At the back of a robot arm's foot, two round panel sockets bring in power and the stop circuit, and this panel carries them; 100 are needed a year. It lies in a recess of 77 x 41 mm with 5.5 mm corner radii, over a central window of 56 x 28 mm, and is held at four M3 threads 33 mm either side of the centre and 15 mm above and below. The sockets have 20 and 12 mm threads, flanges of 24 and 15 mm that bear on the panel from behind and must pass the window, and nuts 23 and 14 mm across flats in front. Booth staff plug and unplug at every event, and may tug a lead with 100 N.

Plugs scrape this panel at every event, so I want a bare metal that needs no paint: stainless 304, laser cut and tumbled to take off the burrs. It stays flat.

The outline is 76 x 40 mm with 5 mm corners, half a millimetre inside its recess all round. The larger socket sits 14 mm to one side of the centre and the smaller 17 mm to the other. Their flanges then clear the window's edges by at least 2 mm and each other by 11.5 mm. The holes are 20.2 and 12.2 mm, and the four screw holes 3.4 mm.

Thickness follows from the tug. Taking the plate as a strip between its screws, 100 N at the large hole bends it with 100 × 19 × 47 / 66 = 1,350 N mm. The 19.8 mm of width left beside the hole, 2 mm thick, sees about 100 MPa, half of the steel's yield strength.

CAD program (build123d, mm):

```python
"""Socket plate."""

from build123d import *

CLEARANCE = {3: 3.4, 4: 4.5, 5: 5.5}
PLATE_SIZE = (76, 40)
PLATE_THICK = 2
PLATE_SCREWS = [(x, z) for x in (-33, 33) for z in (-15, 15)]
POWER_SOCKET_X = -14
STOP_SOCKET_X = 17
CUT = Mode.SUBTRACT

with BuildPart() as plate:
    with BuildSketch():
        RectangleRounded(*PLATE_SIZE, 5)
        with Locations(*PLATE_SCREWS):
            Circle(CLEARANCE[3] / 2, mode=CUT)
        for x, size in ((POWER_SOCKET_X, 20), (STOP_SOCKET_X, 12)):
            with Locations((x, 0)):
                Circle(size / 2 + 0.1, mode=CUT)
    extrude(amount=PLATE_THICK)

result = plate.part
```
